A drone carries cameras of up to 5 kg on four rubber dampers. The part wanted hangs from the dampers and holds the camera beneath it.

Origin midway between the dampers, x to the right, y forward.

- Dampers: 15 mm in diameter, M4 threads facing down, at x ±83, y ±94.
- Camera: six M4 screws at x ±75, y −75, 0 and 75, all of them used.
- Load: 3.8 g, so 186 N downward.
- Upright frame members stand at x ±92; the part must not touch them as it sways.
- Camera cables come down from above through the middle.
- Dry bay, −20 to +50 °C.
- 120 pieces a year.

Damper and camera screws lie close together in x, so the load runs along the two sides and the middle can be open. A flat plate is enough: 2 mm 6061-T6, laser-cut and left bare.

It measures 176 × 208 mm, which leaves the plate 4 mm to the frame on each side. The room for sway is less: the dampers reach x ±90.5, so after 1.5 mm their lower ends rub on the frame and pass its vibration to the camera, though the plate itself still clears. Dampers and their holes at x ±80.5 would have the full 4 mm. A 120 × 172 mm opening with 25 mm corners passes the cables and saves weight. The remaining side bands are 28 mm wide.

Each band carries 93 N over three screws, between dampers 188 mm apart. The moment at the middle is 46.5 × 94 − 31 × 75 = 2,050 N mm. Across the middle hole 23.5 mm of width remains, so the stress is about 130 MPa, half the alloy's yield. A camera held by the middle pair alone would more than double that and reach yield, so all six screws matter.

All ten holes are 4.5 mm, plain clearance for M4.

The part in CadQuery (millimetres):

```python
"""Payload plate."""

import cadquery as cq

M4_CLEAR = 4.5
BLOCK_X = 83
BLOCK_AT = (522, 710)
PAYLOAD_PLATE = (176, 208, 2)
PAYLOAD_HOLES = 150

BLOCKS = [(way * BLOCK_X, -station) for way in (1, -1) for station in BLOCK_AT]
PLATE_AT = sum(BLOCK_AT) / 2

width, length, thickness = PAYLOAD_PLATE
window = cq.Workplane("XY").box(120, 172, thickness).edges("|Z").fillet(25)

result = (
    cq.Workplane("XY")
    .box(width, length, thickness)
    .edges("|Z")
    .fillet(6)
    .cut(window)
    .faces(">Z")
    .workplane(origin=(0, 0, 0))
    .pushPoints([(x, y + PLATE_AT) for x, y in BLOCKS])
    .hole(M4_CLEAR)
    .faces(">Z")
    .workplane(origin=(0, 0, 0))
    .rarray(PAYLOAD_HOLES, PAYLOAD_HOLES / 2, 2, 3)
    .hole(M4_CLEAR)
)
```
